A camera hangs under a drone and turns endlessly about an upright axis at 120°/s. Design the rotating shaft that carries it.

Datum: the axis, z up. From below:
- Camera fork: top face at z 31, 4 mm thick, bore 14 mm, four M2.5 screws from below on a 22 mm circle.
- Bearing 17 × 26 × 5 at z 36 to 41; its inner ring is 19.9 mm outside.
- Motor rotor, bore 17 mm, z 45 to 57, bonded.
- Bearing 15 × 24 × 5 at z 62.5 to 67.5. It bears the hanging weight, so its inner ring must be held from above.
- Encoder ring, bore 15.05 mm, z 69.5 to 72, bonded.
- A slip ring's 9.9 mm bush and its leads pass up the middle.

The hanging parts weigh 0.3 kg, centred at z 0, and see 15 g sideways and 43 g upward. Picture steadiness depends on true running. 120 a year.

Everything except the fork slides on from above, so the shaft is stepped: widest at the bottom, narrowest at the top.

I turn it from 6061 aluminium bar. Both bearing journals are cut in one chucking, so they share an axis.

The journals are 17.006 and 15.006 mm, a light press in the inner rings. Each ring stops on a shoulder; the lower one is 19.4 mm across, so it touches the inner ring only. Between the journals the shaft drops to 16.956 mm. The lower bearing passes over that freely, and the rotor has room for its bond. A groove 14.3 mm across and 1.1 mm wide takes a circlip over the upper bearing.

At the bottom a 30 mm flange, 4 mm thick, has four M2.5 threads, and a 13.96 mm pilot centres the fork.

The bore is 10 mm. At 15 g, 44 N × 38.5 mm ÷ 425 mm³ gives 4 N/mm², and the shoulders take 125 N on landing.

The model, in CadQuery:

```python
"""Pan shaft."""

import cadquery as cq

FORK_TOP = 31
LOWER_BEARING = (17, 26, 5)
UPPER_BEARING = (15, 24, 5)
JOURNAL_GRIP = 0.006
SHAFT_FLANGE_D, SHAFT_FLANGE_T, SHAFT_PILOT, SHAFT_BORE, SHAFT_PCD = 30, 4, 14, 10, 22
LOWER_BEARING_Z = 36
UPPER_BEARING_Z = 62.5
SHAFT_TOP = 72
SHAFT_PILOT_H = 3
CIRCLIP_Z, CIRCLIP_GROOVE = UPPER_BEARING_Z + UPPER_BEARING[2], (14.3, 1.1)


def turned(profile):
    """A half section (radius, z) to revolve about z."""
    return cq.Workplane("XZ").polyline(profile).close()


def pan_shaft_profile():
    flange, journal, neck = FORK_TOP + SHAFT_FLANGE_T, (LOWER_BEARING[0] + JOURNAL_GRIP) / 2, (UPPER_BEARING[0] + JOURNAL_GRIP) / 2
    step = UPPER_BEARING_Z
    return [(SHAFT_FLANGE_D / 2, FORK_TOP), (SHAFT_FLANGE_D / 2, flange), (9.7, flange), (9.7, LOWER_BEARING_Z), (journal, LOWER_BEARING_Z), (journal, LOWER_BEARING_Z + LOWER_BEARING[2] + 1),
            (journal - 0.025, LOWER_BEARING_Z + LOWER_BEARING[2] + 1.5), (journal - 0.025, step - 0.3), (journal - 0.325, step), (neck, step), (neck, SHAFT_TOP - 0.4), (neck - 0.4, SHAFT_TOP)]


def pan_pilot_profile():
    pilot, low = SHAFT_PILOT / 2 - 0.02, FORK_TOP - SHAFT_PILOT_H
    return [(pilot - 0.4, low), (pilot, low + 0.4), (pilot, FORK_TOP)]


shaft = turned(
    [(SHAFT_BORE / 2, SHAFT_TOP), (SHAFT_BORE / 2, FORK_TOP - SHAFT_PILOT_H), *pan_pilot_profile(), *pan_shaft_profile()]
).revolve(360, (0, 0), (0, 1))

# groove for a DIN 471 circlip 15 x 1
groove = (
    cq.Workplane("XY", origin=(0, 0, CIRCLIP_Z))
    .circle(SHAFT_FLANGE_D / 2)
    .circle(CIRCLIP_GROOVE[0] / 2)
    .extrude(CIRCLIP_GROOVE[1])
)

flange_holes = (
    cq.Workplane("XY", origin=(0, 0, FORK_TOP))
    .polarArray(SHAFT_PCD / 2, 45, 360, 4)
    .circle(1.25)
    .extrude(SHAFT_FLANGE_T)
)

result = shaft.cut(groove).cut(flange_holes)
```
